This is the front left corner post of a 100 kg dresser. Datums: floor, the post's front face, and its inner face toward the drawers.

- Four rails butt on the inner face, tops at 186, 448, 840 and 1028 mm. Their ends have 8 mm bores, 19 deep: at 144 and 172 mm high, 29.5 mm back; and at 439, 831 and 1019 mm high, 22 and 37 mm back.
- A 12 mm end panel, from 112 to 1028 mm high, starts 35 mm back, its inner face 35 mm outward.
- Two hinges lie on the inner face, with holes 28 mm back at 511, 543, 727 and 759 mm high.
- A floor glide, 20 mm wide and 3 thick, takes a 3.5 × 20 screw.
- The top's moulding lies at 1028 mm and reaches 83 mm outward.

It carries up to 1.3 kN. With drawers open the dresser is near tipping forward, so every millimetre of stance counts. Yearly need: 1,000.

Hinge screws, dowels and a foot that gets kicked all ask for hardwood, so the post is maple, planed to 62 × 45 mm with the grain upright.

The rails' dowels are 30 mm long. With 19 mm bores in the rails, 13 mm bores here leave 2 mm for glue. The end panel sits in a groove 12.2 mm wide and 10 mm deep in the rear face, with about 15 mm of wood outside it. The groove runs out at the top and ends round below, as the cutter leaves it.

The inner side tapers by 16 mm below 75 mm height, leaving a foot 46 mm wide. The glide is centred across that foot but only 12 mm from the front face. In the middle of the 45 mm depth it would lose 10.5 mm of stance, about 10 Nm for a 100 kg case. Under the glide the end grain sees 1300/314 = 4 MPa, which maple carries easily.

The part in CadQuery (millimetres):

```python
"""Front left post."""

import cadquery as cq

WIDTH = 1670
HEIGHT = 1067
FIT = 0.2  # a housing is so much wider than its board; the cutter's offset is set to each batch of sheet
TOP_T = 18
OVERHANG = 25
MOULD_H = 21
POST_W, POST_D, POST_EDGE = 62, 45, 1.5
TAPER_H, TAPER_W = 75, 16
GLIDE_H = 3
GLIDE_Y = 12
POST_TOP = HEIGHT - TOP_T - MOULD_H
POST_X = WIDTH / 2 - OVERHANG - POST_W  # inner faces of the posts
BASE_Z = 186
CUPBOARD_Z = 448
UPPER_Z = 840
RAIL_T, RAIL_D, BASE_RAIL_H, SETBACK = 18, 35, 56, 12
PLY = 12
END_Z, END_RECESS, END_TONGUE = 112, 15, 10
END_X = POST_X + POST_W - END_RECESS - PLY  # inner faces of the ends
DOWEL_D = 8
DOWEL_CROSS = 12
FLAT_DOWELS = [(10, -RAIL_T / 2), (RAIL_D - 10, -RAIL_T / 2)]  # from a rail's outer top edge
BASE_DOWELS = [(RAIL_D / 2, -14), (RAIL_D / 2, 14 - BASE_RAIL_H)]
RAIL_ENDS = [(BASE_Z, BASE_DOWELS), (CUPBOARD_Z, FLAT_DOWELS), (UPPER_Z, FLAT_DOWELS), (POST_TOP, FLAT_DOWELS)]
PILOT = 2.5
FITTING_SCREW = 13
SUNK_SCREW = 20
GAP = 4
OVERLAP = (RAIL_T - GAP) / 2  # of a front on its rail
DOOR_H = UPPER_Z - CUPBOARD_Z - GAP
DOOR_Z = CUPBOARD_Z - OVERLAP + DOOR_H / 2
HINGE_Z = (-108, 108)
HINGE_SCREW_Z = (-16, 16)
POST_SCREW_Y = 28

hand = -1


def holes(points, d, depth):
    """Holes that start at the (y, z) points of the inner face and go into the post."""
    return cq.Workplane("YZ").pushPoints(points).circle(d / 2).extrude(hand * depth)


post = (
    cq.Workplane("XY", origin=(hand * POST_W / 2, POST_D / 2, GLIDE_H))
    .box(POST_W, POST_D, POST_TOP - GLIDE_H, centered=(True, True, False))
    .edges("|Z")
    .fillet(POST_EDGE)
)
taper = (
    cq.Workplane("XZ")
    .polyline([(0, TAPER_H), (0, GLIDE_H), (hand * TAPER_W, GLIDE_H)])
    .close()
    .extrude(-POST_D)
)
groove_x = hand * (END_X - POST_X + PLY / 2)
groove = (
    cq.Workplane("XZ", origin=(groove_x, POST_D, POST_TOP))
    .slot2D(2 * (POST_TOP - END_Z) + PLY + FIT, PLY + FIT, 90)
    .extrude(END_TONGUE)
)
dowel_holes = holes([(SETBACK + y, top + z) for top, dowels in RAIL_ENDS for y, z in dowels],
                    DOWEL_D, DOWEL_CROSS + 1)
glide_hole = (  # for the glide
    cq.Workplane("XY", origin=(hand * (POST_W + TAPER_W) / 2, GLIDE_Y, GLIDE_H))
    .circle(PILOT / 2)
    .extrude(SUNK_SCREW)
)
hinge_holes = holes([(POST_SCREW_Y, DOOR_Z + z + dz) for z in HINGE_Z for dz in HINGE_SCREW_Z],
                    PILOT, FITTING_SCREW)

result = post.cut(taper).cut(groove).cut(dowel_holes).cut(glide_hole).cut(hinge_holes)
```
